- The body tube of one side of a pair of opera glasses: it spaces two bridge plates and holds the optics' threaded mounts.
- z runs along the optical axis from the front plate's front face.
- Front plate: z = 0 to 1.5, hole Ø32. Rear plate: z = 28.5 to 31, hole Ø23.5.
- The front mount has an M30 x 0.5 male thread from z = 0.9 to 3.5, then a Ø27.4 cell to z = 6. Its flange presses on the front plate.
- The rear mount has an M22 x 0.5 male thread from z = 26.7 to 29.3, and a pilot in the rear plate down to z = 30.2. Its flange presses on the rear plate.
- A Ø17.92 tube slides inside, reaching forward to z = 17.
- Ten decorative staves, 1.2 mm thick, are glued round the outside and need an edge to locate them.
- Axial load 25 N. Stray light inside must be kept down.
- 600 a year, two per product.

Both ends need threads and pilots, while the middle only has to be stiff and light. I turn it from C360 brass bar: a shell spun from thin sheet would need separate thick rings at both ends.

The outside tapers from Ø35 to Ø26.2 over the 27 mm between the plates. The wall is 0.6 mm along most of that and thickens at the ends. A 2 mm recess behind the front thread gives the tool its run-out.

The pilots are Ø31.98 and Ø23.48, 0.02 mm under the plates' holes. Each is 1.3 mm long, shorter than its plate, so the mounts' flanges clamp the plates against the barrel's shoulders. At the rear this also leaves 0.4 mm to the other mount's pilot.

A Ø27.5 lip, 0.5 mm long, at the rear end locates the staves. The whole piece is blackened, which cuts reflections inside.

The part in CadQuery (millimetres):

```python
"""Barrel."""

from math import atan, degrees, radians, tan
import cadquery as cq

PILOT_PLAY = 0.02
PLATE = 1.5
FRONT_HOLE = 32
REAR_HOLE = 23.5
BARREL_L, BARREL_FRONT_D, BARREL_REAR_D = 27, 35, 26.2
BARREL_WALL, BARREL_PILOT_L, BARREL_LIP_D, BARREL_LIP_T = 0.6, 1.3, 27.5, 0.5
BARREL_FRONT_NUT, BARREL_REAR_NUT, RECESS_W = 3.5, 1.5, 2
BEZEL_THREAD = 30
COLLAR_THREAD = 22
REAR_Z = PLATE + BARREL_L
RECESS_Z, REAR_NUT_Z, BARREL_LIP_Z = BARREL_FRONT_NUT + RECESS_W, REAR_Z - BARREL_REAR_NUT, REAR_Z - BARREL_LIP_T
TAPER = degrees(atan((BARREL_FRONT_D - BARREL_REAR_D) / 2 / BARREL_L))


def barrel_inside(z):
    return BARREL_FRONT_D - 2 * BARREL_WALL - 2 * (z - PLATE) * tan(radians(TAPER))


# half section as (diameter, z): up the outside, then down the inside
section = [
    (FRONT_HOLE - PILOT_PLAY, PLATE - BARREL_PILOT_L),
    (FRONT_HOLE - PILOT_PLAY, PLATE),
    (BARREL_FRONT_D, PLATE),
    (barrel_inside(BARREL_LIP_Z) + 2 * BARREL_WALL, BARREL_LIP_Z),
    (BARREL_LIP_D, BARREL_LIP_Z),  # the panels are laid against this lip
    (BARREL_LIP_D, REAR_Z),
    (REAR_HOLE - PILOT_PLAY, REAR_Z),
    (REAR_HOLE - PILOT_PLAY, REAR_Z + BARREL_PILOT_L),
    (COLLAR_THREAD, REAR_Z + BARREL_PILOT_L),
    (COLLAR_THREAD, REAR_NUT_Z),
    (barrel_inside(REAR_NUT_Z), REAR_NUT_Z),
    (barrel_inside(RECESS_Z), RECESS_Z),
    (barrel_inside(RECESS_Z), BARREL_FRONT_NUT),
    (BEZEL_THREAD, BARREL_FRONT_NUT),
    (BEZEL_THREAD, PLATE - BARREL_PILOT_L),
]

barrel = (
    cq.Workplane("XZ")
    .polyline([(d / 2, z) for d, z in section])
    .close()
    .revolve(360, (0, 0, 0), (0, 1, 0))
)

result = barrel
```
